Design the power button in the tail of a small quadcopter. It passes a finger's push to a switch on the main board inside.

- The tail wall is 1 mm thick and leans 18 degrees, its top toward the nose. Its hole is an oval of 8.4 x 4.0 mm, drawn horizontally.
- On the hole's axis, the switch's 2 mm plunger ends 4.75 mm ahead of the wall's inner face. It travels 0.3 mm and needs 1.6 N.
- Two ribs, 2.8 to 3.8 mm either side of the axis, stand 1.86 mm ahead of that inner face and lean with the wall. They must take a hard push once the switch has bottomed.
- The button is put in from inside, must not fall out, and must not press the switch when idle.
- 60,000 a year.

The push is horizontal but the wall leans, so the button's outer face and its flange are both raked 18 degrees while its sides and stem run straight along the axis.

It is moulded in ABS. The 8 x 3.6 mm oval has 0.2 mm of play a side in its hole and stands 1.3 mm out of the wall, so it is still proud when fully pressed. Behind the wall a 10.4 x 5.8 mm flange keeps it from falling out.

The 2 mm stem ends 0.4 mm short of the plunger, so a resting button never loads the switch. After 0.4 mm of idle travel and 0.3 mm of switch travel, the flange, about 1.1 mm thick, lands flat on the two ribs. A hard thumb then pushes on the ribs and not on the switch.

CAD program (build123d, mm):

```python
"""Power button. Drawn along +y from the tip of its stem."""

from math import radians, tan
from build123d import *

WALL = 1
HIP_SEAM = 30
TAIL_Y = 58.5
TAIL_RAKE = 18
SWITCH_Y = 43.5
PLUNGER_LONG = 2.8
BUTTON_Z, BUTTON, BUTTON_IDLE, BUTTON_PROUD, BUTTON_FLANGE = 48.4, (8, 3.6), 0.4, 0.9, (WALL + 0.42, WALL + 1.5)  # flange: its faces, in from a raked plane 0.4 outside the wall; BUTTON_PROUD is measured out from the same plane
BUTTON_Y = SWITCH_Y + PLUNGER_LONG + BUTTON_IDLE


def slope(angle):
    return tan(radians(angle))


def facing(point, normal, inset=0):
    """A cutting plane whose normal points into the material that stays."""
    return Plane(Vector(point) + Vector(normal).normalized() * inset, z_dir=normal)


at = Location((0, -BUTTON_Y, -BUTTON_Z))
rake = lambda inset, way: facing(at.position + Vector(0, TAIL_Y, HIP_SEAM), (0, -way, -way * slope(TAIL_RAKE)), way * inset)
with BuildPart() as flange:
    with BuildSketch(Plane.XZ):
        SlotOverall(BUTTON[0] + 2.4, BUTTON[1] + 2.2)
    extrude(amount=-9)
    split(bisect_by=rake(BUTTON_FLANGE[0], 1))
    split(bisect_by=rake(BUTTON_FLANGE[1], -1))
with BuildPart() as button:
    with BuildSketch(Plane.XZ):
        SlotOverall(*BUTTON)
    extrude(amount=-9)
    split(bisect_by=rake(-BUTTON_PROUD, 1))
    split(bisect_by=rake(WALL + 1, -1))
    add(flange.part)
    with BuildSketch(Plane.XZ):
        Circle(1)
    extrude(amount=-4.2, taper=-0.6)

result = button.part
```
